We need a short post to hold the front corner of a drone's plastic roof above its upper deck. Two per aircraft, 200 a year.

Datum is the deck's top face on the post's axis. The deck is 1.5 mm thick and has one 3.4 mm hole there, for a 2.9 mm tapping screw from below. The roof's inner face crosses the axis 31.2 mm up and falls outward at 9.4°. The roof is 1.5 mm thick and brings four 2.9 × 9.5 mm tapping screws, square to its surface, on a 12 mm square about the axis, with two of its sides running down the slope.

The post carries the roof's weight and the airflow, but no flight load. The roof comes off for repairs, so the threads must stand repeated use. The space is damp at times.

A tilted top with four screws square to it would need a moving core in a mould. At 200 a year I print the post in PA12, which also takes tapping screws well and does not rust.

The stem is a plain cone, 12 mm across at the deck and slimming toward a nominal 9 mm at the roof, because the load is small. Four screws on a 12 mm square do not fit on that stem, so the top grows into a round pad, 23 mm across and 10 mm thick. That leaves about 1.9 mm of material outside each pilot hole.

The pad is cut at 9.4° and stops 0.05 mm short of the roof. All five pilots are 2.3 mm across and 10 mm deep. The roof's screws reach 8 mm into them, so they do not bottom. The pad's holes run right through it, so loose powder can be blown out.

The model, in build123d:

```python
"""Front post."""

import math
from build123d import *

SKIN = 1.5
ROOF_Z, ROOF_Y, ROOF_R = 100, -95, 1250  # the crown is a sphere
FRONT_POST, POST_PAD, POST_SCREW_PITCH = (181, -190), (23, 10), 12  # under each group of four roof screws
POST_D = 12
POST_TOP_D = 9
WEB_T = 1.5
UPPER_Z = 49  # underside of the upper deck
TOP_Z = UPPER_Z + WEB_T
BOND_GAP = 0.05
TAPPING_PILOT = 2.3
UP, DOWN = (Align.CENTER, Align.CENTER, Align.MIN), (Align.CENTER, Align.CENTER, Align.MAX)
SIDES = (1, -1)


def grid(pitch_x, pitch_y, x=0, y=0):
    return [(x + i * pitch_x / 2, y + j * pitch_y / 2) for i in SIDES for j in SIDES]


def bore(places, d, depth, above=0):
    """Holes that run down from each place, cut from the open part."""
    with Locations(*(place * Pos(0, 0, above) for place in places)):
        Cylinder(d / 2, depth + above, align=DOWN, mode=Mode.SUBTRACT)


def facing(point, normal):
    return Location(Plane(point, z_dir=normal))


def on_roof(x, y, inset=0):
    centre = Vector(0, ROOF_Y, ROOF_Z - ROOF_R)
    normal = Vector(x, y - ROOF_Y, math.sqrt(ROOF_R ** 2 - x ** 2 - (y - ROOF_Y) ** 2)) / ROOF_R
    return facing(centre + normal * (ROOF_R - inset), normal)


def post_top(x, y):
    reach = math.hypot(x, y - ROOF_Y)
    return Pos(-reach, -ROOF_Y, -TOP_Z) * on_roof(reach, ROOF_Y, SKIN + BOND_GAP)


POST_PAD_SCREWS = grid(POST_SCREW_PITCH, POST_SCREW_PITCH)
at = FRONT_POST
padded = True

top = post_top(*at)
with BuildPart() as post:
    Cone(POST_D / 2, POST_TOP_D / 2, top.position.Z + 2, align=UP)
    if padded:
        with Locations(top):
            Cylinder(POST_PAD[0] / 2, POST_PAD[1], align=DOWN)
    split(bisect_by=Plane(top), keep=Keep.BOTTOM)
    bore([*(top * Pos(*p) for p in (POST_PAD_SCREWS if padded else [(0, 0)])), Rot(180, 0, 0)], TAPPING_PILOT, POST_PAD[1], 1)

result = post.part
```
